- Turns two racks' thrust into a quarter turn in an air drive.
- Datum: middle of the racks' width, Z up.
- Racks: module 2, 20°, 36 mm wide, reference lines 12.8 mm either side of the axis; 18.85 mm of travel per 90°.
- Housing: 35 mm bore below, from z -51; 21 mm bore from z 36 to 51. Split bearing rings 1.4 mm thick, with 0.1 mm of play, and O-rings of 2 mm cord run in both. Thrust washers 28 mm across and 1.5 mm thick bear at z 36 and 51, the upper one under a 1 mm shim with a 20 mm bore. It goes in from below.
- Below: takes a 17 mm square drive from z -48 to -33, in steps of 45°.
- Above: VDI/VDE 3845 shaft end at z 71, slot 4 x 4 mm, M6; an indicator needs 12 mm flats.
- At a stop both racks push the same way, 7.7 kN together at 10 bar. Torque up to 91 Nm. Air pushes it down with 0.6 kN.
- 5,000 a year.

The travel gives a pitch radius of 18.85 / (π/2) = 12 mm, so 12 teeth of module 2. They are shifted by 0.4, as the racks' lines require; below 0.3 they would be undercut.

The shaft is turned from 42CrMo4, hobbed and nickel-plated. Necks of 20 mm either side of the teeth, and a coned hub below, let a 40 mm hob run out. At 10 bar the upper neck bends with 3,790 N x 23.3 mm / 785 mm³ = 112 MPa, well within this steel.

On a stop the bearings carry all the thrust, so their grooves are 7 mm wide below and 10 mm above, where the shaft is thinner. The metal beside them is 0.5 mm smaller than the bores and doesn't touch.

A collar takes the inner washer. A circlip groove above the housing holds the pinion against the air's push.

The double-square socket is blind, so it is milled, with its corners drilled free.

CAD program (CadQuery, mm):

```python
"""Pinion."""

import cadquery as cq
from math import acos, cos, pi, radians, sin, tan

POINT = 140  # drill point
M6_SHAFT = (6, 1, 5, 18, 21)
MOUTH, LEAD = 0.3, 0.5  # chamfers at threads, and where seals pass
RECESS_DEPTH = 3
SOCKET, SOCKET_DEPTH, SOCKET_D = 17, 19, 23  # ISO 5211 double square, and the diameter over its corners
SOCKET_R, CORNER_D = 2, 4.2  # the blind socket is milled, and its corners are drilled free
RUN = 0.06
SHY = 0.5
HEIGHT = 102
BORE = 70
UPPER_D = 21
LOWER_D = 35
THRUST_Z = 36
MODULE, TEETH, SHIFT, PRESSURE, BACKLASH, FACE = 2, 12, 0.4, 20, 0.08, 36
WAIST_D, HUB_Z, THRUST_D, THRUST_T, SHOULDER_T = 20, -29, 28, 1.5, 3
HUB_TOP_D, HUB_CONE_L = 25, 6.5  # the hub is coned to clear the hob
BAND_T = 1.5
LOWER_SEAL_Z, LOWER_BAND_Z, UPPER_BAND_Z, UPPER_SEAL_Z = -45.7, -40, 41.3, 48.6
LOWER_BAND_W, UPPER_BAND_W = 7, 10  # on a stop, the pinion's rings bear the thrust of both racks
SHAFT_H, SHAFT_D, SHAFT_FLATS, FLATS_H, NAMUR_SLOT = 20, 16, 12, 11, 4  # VDI/VDE 3845
CLIP_SHAFT = 20
CLIP_D = 19
CLIP_GROOVE = 1.3
SHIM_T, END_PLAY = 1, 0.2  # the shim is picked to leave this play
GROOVES = {1.5: (1.2, 2), 2: (1.7, 2.7), 3: (2.6, 4)}  # O-ring cord: depth from the bore, width; 2 and 3 are moving air seals
PITCH_R = MODULE * TEETH / 2
BASE_R = PITCH_R * cos(radians(PRESSURE))
TIP_D, ROOT_D = MODULE * (TEETH + 2 * SHIFT + 2), MODULE * (TEETH + 2 * SHIFT - 2.5)
HUB_D = LOWER_D - SHY
JOURNAL_D = UPPER_D - SHY
TOP = HEIGHT / 2
PINION_FOOT, PINION_TOP = RECESS_DEPTH - TOP, TOP + SHAFT_H
CLIP_Z = TOP + THRUST_T + SHIM_T + END_PLAY
SHOULDER_Z, JOURNAL_TOP = THRUST_Z - THRUST_T, CLIP_Z + 3.4


def turned(*corners):
    """A solid of revolution about Z through (diameter, z)."""
    return cq.Workplane("XZ").polyline([(d / 2, z) for d, z in corners]).close().revolve(360, (0, 0, 0), (0, 1, 0))


def ring(bore, outside, height, z=0):
    return turned((bore, z), (outside, z), (outside, z + height), (bore, z + height))


def drill_end(d, depth, point=POINT):
    return [(d, -depth), (0, -depth - d / 2 / tan(radians(point / 2)))]


def tapped(d, pitch, drill, thread, depth, point=POINT):
    """The room of a blind tapped hole, down from z = 0."""
    return turned((0, 0), (d + 2 * MOUTH, 0), (d, -MOUTH), (d, -thread), (drill, -thread), *drill_end(drill, depth, point))


def seal_groove(bore, cord, z):
    """Root diameter, lower wall and width of an O-ring's groove."""
    depth, width = GROOVES[cord]
    return bore - 2 * depth, z - width / 2, width


def band_groove(bore, z, width):
    return bore - 2 * BAND_T, z - width / 2, width


LOWER_GROOVES = [seal_groove(LOWER_D, 2, LOWER_SEAL_Z), band_groove(LOWER_D, LOWER_BAND_Z, LOWER_BAND_W)]
UPPER_GROOVES = [band_groove(UPPER_D, UPPER_BAND_Z, UPPER_BAND_W), seal_groove(UPPER_D, 2, UPPER_SEAL_Z), (CLIP_D, CLIP_Z, CLIP_GROOVE)]


def flank_point(r, side):
    """A point on the involute of the pinion tooth that lies on X."""
    a = radians(PRESSURE)
    b = acos(min(1, BASE_R / r))
    half = (MODULE * (pi / 2 + 2 * SHIFT * tan(a)) - BACKLASH) / (2 * PITCH_R) + tan(a) - a - tan(b) + b
    return r * cos(half), side * r * sin(half)


PINION_OUTLINE = [(SHAFT_D - 2 * LEAD, PINION_TOP), (SHAFT_D, PINION_TOP - LEAD), (SHAFT_D, JOURNAL_TOP), (CLIP_SHAFT - 2 * LEAD, JOURNAL_TOP),
                  (CLIP_SHAFT - RUN, JOURNAL_TOP - LEAD), (CLIP_SHAFT - RUN, TOP + 1), (JOURNAL_D, TOP + 1 - MOUTH), (JOURNAL_D, SHOULDER_Z),
                  (THRUST_D, SHOULDER_Z), (THRUST_D, FACE / 2), (TIP_D, FACE / 2), (TIP_D, -FACE / 2), (HUB_TOP_D, HUB_Z), (HUB_D, HUB_Z - HUB_CONE_L),
                  (HUB_D, PINION_FOOT)]
WAISTS = [(WAIST_D, FACE / 2, SHOULDER_Z - SHOULDER_T - FACE / 2), (WAIST_D, HUB_Z, -FACE / 2 - HUB_Z)]  # run-out for the hob

radii = [BASE_R + (TIP_D / 2 - BASE_R) * k / 4 for k in range(5)]
tooth = (
    cq.Workplane("XY")
    .lineTo(*flank_point(BASE_R, 1))
    .spline([flank_point(r, 1) for r in radii[1:]], includeCurrent=True)
    .threePointArc((TIP_D / 2, 0), flank_point(TIP_D / 2, -1))
    .spline([flank_point(r, -1) for r in radii[-2::-1]], includeCurrent=True)
    .close()
    .extrude(FACE / 2)
    .mirror("XY", union=True)
)

pinion = turned((0, PINION_TOP), *PINION_OUTLINE, (SOCKET_D + 2 * LEAD, PINION_FOOT), (0, PINION_FOOT + SOCKET_D / 2 + LEAD))
for root, z, width in [*WAISTS, *LOWER_GROOVES, *UPPER_GROOVES, (ROOT_D, -FACE / 2, FACE)]:
    pinion = pinion.cut(ring(root, BORE, width, z))
for i in range(TEETH):
    pinion = pinion.union(tooth.rotate((0, 0, 0), (0, 0, 1), i * 360 / TEETH))

foot = cq.Workplane("XY", origin=(0, 0, -TOP))
square = foot.rect(SOCKET, SOCKET).extrude(SOCKET_DEPTH).edges("|Z").fillet(SOCKET_R)
corners = foot.polarArray((SOCKET_D - CORNER_D) / 2, 0, 360, 8).circle(CORNER_D / 2).extrude(SOCKET_DEPTH)
pinion = pinion.cut(square.union(square.rotate((0, 0, 0), (0, 0, 1), 45)).union(corners))

shaft_end = cq.Workplane("XY", origin=(0, 0, PINION_TOP))
pinion = (
    pinion
    .cut(shaft_end.rarray(1, SHAFT_FLATS + SHAFT_D, 1, 2).rect(SHAFT_D, SHAFT_D).extrude(-FLATS_H))
    .cut(shaft_end.rect(NAMUR_SLOT, SHAFT_D).extrude(-NAMUR_SLOT))
    .cut(tapped(*M6_SHAFT).translate((0, 0, PINION_TOP)))
)

result = pinion
```
